In the middle of a roller conveyor the rollers are split to leave an opening, and this part carries the inner ends of six short ones. Positions are from mid-length and from the underside: the axles lie 75 mm up, at ±44.35, ±133.05 and ±221.75 mm, each with an M8 screw. The part stands on two cross tubes at ±255 mm and is held by M6 screws from below, which leave it 1 mm of play each way for lining up. Cabinets slide past 105 mm above the tubes and must not touch it. Half the weight of an 80 kg cabinet, 392 N, may rest on it. Eighty are made a year.

The part is a beam on edge with holes in a row, so I cut it from plate by laser: S235, 540 × 95 mm. The top edge stays 10 mm below the passing cabinets and leaves 20 mm of metal above the axle centres.

Between the tubes, 392 N at mid-span give 392 × 0.51 / 4 = 50 N m. On a 95 × 12 mm section that is about 3 MPa, so load doesn't set the thickness. The screws do. They enter the lower edge, and 12 mm leaves 3 mm of metal each side of an M6 thread. These two threads are 15 mm deep and tapped in a jig.

Each axle gets a 9 mm hole for its M8 screw. The length runs 15 mm past the fixing screws at each end. The plate is painted afterwards.

The model, in CadQuery:

```python
"""Inner rail, drawn lying flat: x runs along it from mid-length, y up from mid-height, 47.5 above the underside, and z through the thickness."""

import cadquery as cq

PITCH = {6: 1}
TAP_DRILL = {6: 5}
CLEAR = {8: 9}
RUN_OUT = 3  # pitches of drilled hole beyond a blind thread

FRAME_TOP = 485
ROLLER_Z = 560
ROLLER_PITCH = 88.7  # 7 pitches of 08B chain, less 0.2 for slack
WINDOW_X = 255
INNER_T = 12
INNER_H = 95
SHORT_X = [ROLLER_PITCH * (k + 0.5) for k in range(-3, 3)]

piece = (
    cq.Workplane("XY")
    .box(2 * WINDOW_X + 30, INNER_H, INNER_T, centered=(True, True, False))
    .edges("|Z")
    .fillet(2)
    .faces(">Z")
    .workplane(origin=(0, 0, 0))
    .pushPoints([(x, ROLLER_Z - FRAME_TOP - INNER_H / 2) for x in SHORT_X])
    .hole(CLEAR[8])
)

# M6 tapped holes in the underside, 15 deep
underside = cq.Workplane("XZ", origin=(0, -INNER_H / 2, INNER_T / 2))
places = [(-WINDOW_X, 0), (WINDOW_X, 0)]
threads = underside.pushPoints(places).circle(6 / 2).extrude(-15)
drilled = underside.pushPoints(places).circle(TAP_DRILL[6] / 2).extrude(-(15 + RUN_OUT * PITCH[6]))

result = piece.cut(threads).cut(drilled)
```
